The stationary half of a contactor's AC magnet is needed, 500,000 a year. Its coil has 3,600 turns for 230 V, 50 Hz, a bore of 18.8 x 14.8 mm and an outside of 32.6 mm along the magnet's length, and begins 7.3 mm from the core's back. The armature is an E, 48 mm long and 18 thick, with a 14 mm centre leg and 7 mm outer legs flush with its ends; it strikes the core 22 mm from the back at every closing. A 3 mm cross pin, 3.5 mm from the back on the centre line, carries the core in rubber cushions. Two copper rings, 1.4 mm wide and 1.2 thick with windows of 19 x 4.2 mm, must each enclose the outer 4 mm of an outer pole. The magnet must not hum, and must let go when switched off.

Alternating flux would heat solid iron, so the core is a stack of 0.5 mm sheets of M400-50A, 36 of them, stamped and held by four 1.6 mm rivets. It repeats the armature's E so that the poles match. The centre leg of 14 x 18 mm runs at 230 / (4.44 x 50 x 3,600 x 0.000252) = 1.14 T over its gross section, and each outer leg carries half the flux on half the width.

The back corners are chamfered 4 mm, which still leaves 7 mm across the corner for the flux. The pin's hole sits in the middle of the yoke, where the flux divides.

Slots 1.6 mm wide and 2 mm deep take the rings, and their edges are staked over the middle 9 mm of the stack to keep the rings in. The outer poles are ground flat so that they meet fully and stay quiet. The centre leg is 0.15 mm shorter, and that gap keeps remanence from holding the armature.

The model, in FreeCAD:

```python
"""Fixed core."""

import FreeCAD as App
import Part
from FreeCAD import Vector

PLAY = 0.2
PUNCH_R = 0.5
BOTH = (1, -1)
STACK, CORE_L, CORE_H, YOKE, CENTRE_LEG, OUTER_LEG, AIR_GAP = 18, 48, 22, 7, 14, 7, 0.15
CORE_CHAMFER = 4
PIN_D = 3
PIN_UP = 3.5
RIVET_D = 1.6
YOKE_RIVET_Y = 11
LEG_RIVET_Z = 13
RIVETS = [(s * y, z) for s in BOTH for y, z in ((YOKE_RIVET_Y, PIN_UP), ((CORE_L - OUTER_LEG) / 2, LEG_RIVET_Z))]
RING_W, RING_T, RING_SLOT, SHADED = 1.4, 1.2, 2, 4
RING_Y = (CORE_L - SHADED) / 2
RING_LIP = 0.4
RING_SLOT_W = RING_W + PLAY
RING_SLOT_YS = [s * (RING_Y - (SHADED + RING_SLOT_W) / 2) for s in BOTH]


def bar(y, z, width, height, length=STACK):
    """A box along x, centred on x = 0 and on y, standing on z."""
    return Part.makeBox(length, width, height, Vector(-length / 2, y - width / 2, z))


def bore(y, z, radius):
    """A cylinder along x through the whole stack."""
    return Part.makeCylinder(radius, STACK, Vector(-STACK / 2, y, z), Vector(1, 0, 0))


def make_armature(stock=0):
    """The riveted E stack, legs toward +z, with grinding stock on the poles if asked for."""
    window = (CORE_L - CENTRE_LEG) / 2 - OUTER_LEG
    half, top = CORE_L / 2, CORE_H + stock
    outline = [
        (-half + CORE_CHAMFER, 0),
        (half - CORE_CHAMFER, 0),
        (half, CORE_CHAMFER),
        (half, top),
        (-half, top),
        (-half, CORE_CHAMFER),
    ]
    points = [Vector(-STACK / 2, y, z) for y, z in outline]
    sheet = Part.Face(Part.makePolygon(points + points[:1]))
    stack = sheet.extrude(Vector(STACK, 0, 0))

    cuts = []
    for s in BOTH:
        opening = bar(s * (CENTRE_LEG + window) / 2, YOKE, window, CORE_H)
        corners = [
            e for e in opening.Edges
            if abs(e.CenterOfMass.x) < 1e-6 and abs(e.CenterOfMass.z - YOKE) < 1e-6
        ]
        cuts.append(opening.makeFillet(PUNCH_R, corners))
    cuts += [bore(y, z, RIVET_D / 2 + 0.05) for y, z in RIVETS]
    cuts.append(bore(0, PIN_UP, PIN_D / 2))
    return stack.cut(cuts)


def core_blank(stock=0):
    """The fixed core before its rings are staked."""
    cuts = [bar(0, CORE_H + stock - AIR_GAP, CENTRE_LEG + 1, 1)]  # gap against remanence
    cuts += [bar(y, CORE_H - RING_SLOT, RING_SLOT_W, 2 * RING_SLOT) for y in RING_SLOT_YS]
    return make_armature(stock).cut(cuts)


# the slots' edges are staked down over the rings
core = core_blank().cut(
    [bar(y, CORE_H - RING_LIP, RING_SLOT_W + 2 * RING_LIP, 2 * RING_LIP, STACK / 2) for y in RING_SLOT_YS]
)
lips = [
    bar(y + s * (RING_SLOT_W - RING_LIP) / 2, CORE_H - RING_SLOT + RING_T, RING_LIP, RING_LIP, STACK / 2)
    for y in RING_SLOT_YS
    for s in BOTH
]
core = core.fuse(lips).removeSplitter()

result = core
Part.show(result)
```
